This is the body of a braking resistor: it encloses a cemented heating element, passes up to 400 W into a flat heat sink below it and some to the air, and is the only thing that fixes the unit. The element comes wrapped in insulation, 23.9 x 22.9 mm with 2 mm corner radii, and with its end seals fills 232 mm of length, midway between two M4 threads in the sink, 250 mm apart. The screws, with 8 mm heads, go in from above with a 6 mm driver; one must also earth the body, which may reach 220 °C while the sink stays cooler. It has 290 x 40 x 30 mm of room and may weigh 250 g, and 20,000 are needed a year.

One constant section with a long straight bore suits an extrusion, so I choose 6063-T6, sawn to 260 mm and anodised.

- **Bore:** 24 x 23 mm, which gives the wrapped element at least 0.1 mm of play. An extruded bore of this size varies by about ±0.2 mm, and at 23.8 mm the element would jam, so I order the die with 24 x 23 mm as the least bore and all the tolerance above it, +0.4/0 mm. The play can then reach 0.5 mm, so I ask the element's designer for a wrap whose lap slips far enough for the wet cement to press it out to a bore of 24.4 x 23.4 mm.
- **Walls:** 2 mm. The body weighs about 205 g; 3 mm walls would add 80 g and break the limit.
- **Fins:** seven a side, 4 mm tall, tapering from 1.8 to 1.2 mm with round tips. They more than double the side surface, and the base stays flat.
- **Fixing:** the screws clamp the lower wall. Notches in the upper wall, 10.5 mm deep with a 5.5 mm nose radius, pass driver and head, and flare 18° a side towards the open end.
- **Growth:** 23e-6 x 250 x 200 K = 1.15 mm. One end has a round 4.5 mm hole, the fixed point and earth. The other has a 4.5 x 7 mm slot, with 2 mm of travel inward and 0.5 mm outward.
- **Earth:** anodising insulates, so with the finish all over, the screw in the round hole can't be trusted to earth the body. After anodising, a seat 9 mm across and 0.2 mm deep is machined bare round that hole, on the lower wall's inner face, by a cutter that goes in through the notch. It leaves 1.8 mm of wall, and the screw needs a toothed washer under its head.

The model, in build123d:

```python
"""Housing."""

from math import cos, radians, sin
from build123d import *

LENGTH, WIDTH, HEIGHT = 260, 36, 27
WALL, BORE_R = 2, 1
FINS, FIN_PITCH, FIN_HEIGHT = 7, 4.2, 4
FIN_ROOT, FIN_TIP = 1.8, 1.2
TIP_R, ROOT_R = 0.6, 1
NOTCH_R, NOTCH_FLARE = 5.5, 18  # lets the screwdriver through the upper wall
HOLE_D, HOLE_PITCH = 4.5, 250  # ISO 273, for M4 screws (ISO 7045); the round hole, at +X, is the fixed point
SLOT_OUT, SLOT_IN = 0.5, 2  # the hole at -X is a slot, for drilling error and hot growth
SEAT_D, SEAT_DEPTH = 9, 0.2  # cut bare after anodising, for the earth screw's toothed washer
TUBE_W = WIDTH - 2 * FIN_HEIGHT
BORE_W, BORE_H = TUBE_W - 2 * WALL, HEIGHT - 2 * WALL  # the least bore: its tolerance is +0.4/0
SLOT_X, SLOT_RUN = (SLOT_IN - SLOT_OUT - HOLE_PITCH) / 2, SLOT_IN + SLOT_OUT


def housing_section():
    with BuildSketch() as section:
        Rectangle(TUBE_W, HEIGHT)
        with GridLocations(0, FIN_PITCH, 1, FINS):
            Polygon((TUBE_W / 2, -FIN_ROOT / 2), (WIDTH / 2, -FIN_TIP / 2),
                    (WIDTH / 2, FIN_TIP / 2), (TUBE_W / 2, FIN_ROOT / 2), align=None)
        roots = section.vertices().group_by(Axis.X)[-2]
        fillet(roots.sort_by(Axis.Y)[1:-1], ROOT_R)
        fillet(section.vertices().group_by(Axis.X)[-1], TIP_R)
        mirror(about=Plane.YZ)
        RectangleRounded(BORE_W, BORE_H, BORE_R, mode=Mode.SUBTRACT)
    return section.sketch


def notch_flank(past_end=0):
    """Where a notch's flank leaves the round nose, and where it runs out, from the housing's middle."""
    flare = radians(NOTCH_FLARE)
    x, y = HOLE_PITCH / 2 - NOTCH_R * sin(flare), NOTCH_R * cos(flare)
    run = (LENGTH / 2 + past_end - x) / cos(flare)
    return (x, y), (x + run * cos(flare), y + run * sin(flare))


(x0, y0), (x1, y1) = notch_flank()
with BuildPart() as housing:
    extrude(Plane.YZ * housing_section(), amount=LENGTH / 2, both=True)
    with BuildSketch(Plane.XY.offset(HEIGHT / 2)):
        with BuildLine():
            Polyline((x0, -y0), (x1, -y1), (x1, y1), (x0, y0))
            RadiusArc((x0, -y0), (x0, y0), NOTCH_R)
        make_face()
        mirror(about=Plane.YZ)
    extrude(amount=WALL, dir=(0, 0, -1), mode=Mode.SUBTRACT)
    with Locations((HOLE_PITCH / 2, 0)):
        CounterBoreHole(HOLE_D / 2, SEAT_D / 2, BORE_H / 2 + SEAT_DEPTH)
    with BuildSketch(Plane.XY.offset(-HEIGHT / 2)), Locations((SLOT_X, 0)):
        SlotCenterToCenter(SLOT_RUN, HOLE_D)
    extrude(amount=WALL, mode=Mode.SUBTRACT)

result = housing.part
```
